- Cushions the top of the foot under the instep strap of a leg brace.
- The strap is webbing, 25 wide and 1.5 thick. Seen along the foot, it arches over the instep with an inside radius of 23.25 mm and runs down nearly straight on both sides to anchors 94 apart. The arch's centre is 21 above them.
- The outer anchor lies 9 further forward than the inner one, so the strap crosses at about 5 degrees.
- The outer anchor, a rivet 47 from the middle, holds a metal strap ring of 3 mm wire. The strap turns round the ring's upper bar, 50 from the middle and 24 above the rivet. The pad must stay clear of the ring, and of the rivet at the other end.
- It is sewn to the strap's underside.
- Hand-tight pull, sweat, hours of wear at a time.
- 150 a year.

The webbing's edges are what would cut into the instep, so the pad has to be wider than the strap. At 32 mm it stands out 3.5 on each side.

Foam 4 mm thick is soft enough to follow the foot and still thin under a tight strap. The piece is cut flat from sheet and shaped over a form, so it lies against the 23.25 mm arch without creasing. Its long edges are cut at the strap's own slant of about 5 degrees; a square strip would run out from under one side.

About 90 mm of length covers the arch and both flanks. It ends 37 mm from the middle on the ring's side, 13 short of the bar that the strap turns round. The pad travels with the strap it is sewn to, so the strap can be taken up by about 11 mm from here before the foam meets the wire. For a foot slim enough to need more, cut the pad's outer end back by the difference before sewing, or it jams in the ring and the strap stays slack.

CAD program (CadQuery, mm):

```python
"""Instep pad. x runs across the foot from the middle toward the inner side, y up from the anchors, z toward the heel from the outer anchor."""

from math import asin, atan2, cos, dist, radians, sin
import cadquery as cq

OUTER, INNER = -1, 1
HEEL_R = 47
INSTEP_X = {OUTER: -34, INNER: -25}
INSTEP_LEAN = 8
INSTEP_ARCH = (0, 21, 24)
INSTEP_PAD_W = 32
LINER_T = 4
STRAP_T = 1.5


def rim(w, way, shift):
    return w[0] + (w[2] + shift) * sin(way), w[1] - (w[2] + shift) * cos(way)


def band(path, thickness):
    """The edge view of a strip whose middle follows the path."""
    start, arch, end = path
    way_in, way_out = (
        atan2(b[1] - a[1], b[0] - a[0]) - asin((b[2] - a[2]) / dist(a[:2], b[:2]))
        for a, b in ((start, arch), (arch, end))
    )
    way_mid = (way_in + way_out) / 2
    t = thickness / 2
    return (
        cq.Workplane("XY")
        .moveTo(*rim(start, way_in, t))
        .lineTo(*rim(arch, way_in, t))
        .threePointArc(rim(arch, way_mid, t), rim(arch, way_out, t))
        .lineTo(*rim(end, way_out, t))
        .lineTo(*rim(end, way_out, -t))
        .lineTo(*rim(arch, way_out, -t))
        .threePointArc(rim(arch, way_mid, -t), rim(arch, way_in, -t))
        .lineTo(*rim(start, way_in, -t))
        .close()
    )


INSTEP_PAD_PATH = [(HEEL_R - 8, 13, 0), (*INSTEP_ARCH[:2], INSTEP_ARCH[2] - (STRAP_T + LINER_T) / 2), (10 - HEEL_R, 27, 0)]
path = INSTEP_PAD_PATH
thickness = LINER_T
width = INSTEP_PAD_W

run = (INSTEP_X[INNER] - INSTEP_X[OUTER]) * cos(radians(INSTEP_LEAN)) / (2 * HEEL_R)
outline = (
    cq.Workplane("XZ", origin=(0, -20, 0))
    .polyline([(x, (x + HEEL_R) * run + h * width / 2) for x, h in ((-60, -1), (60, -1), (60, 1), (-60, 1))])
    .close()
    .extrude(-80)
)
strip = band(path, thickness).extrude(40, both=True).intersect(outline)

result = strip
```
